- A sleeved hose, 58 mm thick, arches over a moving hoist. This part holds one end of the arch up and gives way when the hose is tugged or caught.
- Ends: cups with a 50 mm bore, each gripping the last 60 mm. The cup floors are to be about 550 mm apart.
- It stands nearly upright under about 35 N of hose, clamp and cup.
- It must lean 45° and stand up again undamaged.
- Permanently wet, outdoors.
- 30 a year.

Two demands pull against each other: stand up under 35 N, yet lean 45° unharmed. A close coil of thick wire does both. I wind 11 mm stainless 301 spring wire to 50 mm outside, 36 turns at 15 mm pitch, which makes 551 mm.

The cups hold about four turns at each end and leave 28 free. Their bending stiffness works out at about 35 N m per radian. Over 0.43 m of free coil that is a rigidity of 15 N m², so the spring would buckle at π² × 15 / (4 × 0.6²) = 103 N, three times the load.

At 45° the moment is 35 × 0.785 = 27 N m. On 11 mm wire that is 27,000 / 131 = 210 MPa, far below what spring wire bears. The 4 mm gaps between turns close by only about 0.7 mm on the inside of the bend.

The model, in CadQuery:

```python
"""Short spring."""

import cadquery as cq


def row(first, step, count):
    return [first + k * step for k in range(count)]


COIL_D = 50
COIL_WIRE = 11
SHORT_COIL = (15, 36)


def coil(pitch, turns):
    radius = (COIL_D - COIL_WIRE) / 2
    edges = []
    for z in row(COIL_WIRE / 2, pitch, turns):
        edges += cq.Wire.makeHelix(pitch, pitch, radius, center=cq.Vector(0, 0, z)).Edges()
    path = cq.Wire.assembleEdges(edges)
    return (
        cq.Workplane("XZ", origin=(radius, 0, COIL_WIRE / 2))
        .circle(COIL_WIRE / 2)
        .sweep(path, isFrenet=True, transition="transformed")
    )


result = coil(*SHORT_COIL)
```
